- Hinges one arm of a pool robot's lifting handle to the slider that carries it. The arm swings 45° each way, by hand.
- Datum: the seat in the arm's outer recess. The recess is 15.6 mm across at the seat and 5 mm deep.
- Arm: bore 6.2 mm, from 0 to 15 mm inward.
- Slider: its bore is narrowest, 6.2 mm, at 19.5 mm, and flares both ways so that the pin can yaw. It ends at a flat seat at 46 mm, on which a washer 6.4 x 12 x 1.6 mm lies.
- Free room behind that seat: 9.5 mm.
- The joint needs about 1 mm of end play for the yaw, and must come apart for service.
- Load: 180 N across the pin, half of the flooded robot, lifted by the middle of the handle.
- Chlorinated water, always wet in use.
- 6,000 a year.

The bores call for a 6 mm pin. The slider bears at 19.5 mm and the middle of the arm's bore lies at 7.5 mm, so the lever is at most 12 mm. 180 N x 12 mm over 21.2 mm³ gives 102 MPa, about half the yield strength of annealed 316 stainless, which also suits chlorinated water.

At 6,000 a year the pin is cold-headed from wire, which wastes almost nothing. The head is 12 mm across and 3 mm thick. It takes about 12 mm of wire, two diameters, and stays below the arm's face even with the end play taken up.

The other end has a rolled groove, 5 mm across and 0.75 mm wide, for a standard E-clip, so the pin comes out again. The groove starts 48.6 mm under the head. Arm, slider and washer take 47.6 mm, which leaves 1 mm of end play. The pin ends 3 mm past the groove's start, with a 0.5 mm chamfer to find the bores.

The model, in FreeCAD:

```python
"""Clevis pin.

z = 0 is the underside of the head, which bears on the arm's seat; the shank runs inward, toward -z.
PIN_SEAT and PIN_BACK, the seats in arm and slider, count from the robot's middle plane.
"""

import FreeCAD as App
import Part
from FreeCAD import Vector

PIN_D = 6
PIN_SEAT = 262
PIN_PLAY = 0.9
PIN_BACK = 216


def lathe(corners):
    """A body of revolution about z through corners (r, z)."""
    points = [Vector(r, 0, z) for r, z in corners]
    face = Part.Face(Part.makePolygon(points + points[:1]))
    return face.revolve(Vector(0, 0, 0), Vector(0, 0, 1), 360)


PIN_L = PIN_SEAT + PIN_PLAY - PIN_BACK + 1.7  # under the head, up to the clip's groove
PIN_GROOVE = (5, 0.75)  # DIN 6799 size 5: diameter and width
PIN_PROFILE = [(0, 3), (5.5, 3), (6, 2.5), (6, 0), (PIN_D / 2, 0), (PIN_D / 2, -PIN_L), (PIN_GROOVE[0] / 2, -PIN_L), (PIN_GROOVE[0] / 2, -PIN_L - PIN_GROOVE[1]),
               (PIN_D / 2, -PIN_L - PIN_GROOVE[1]), (PIN_D / 2, -PIN_L - 2.5), (PIN_D / 2 - 0.5, -PIN_L - 3), (0, -PIN_L - 3)]

pin = lathe(PIN_PROFILE)

result = pin
Part.show(result)
```
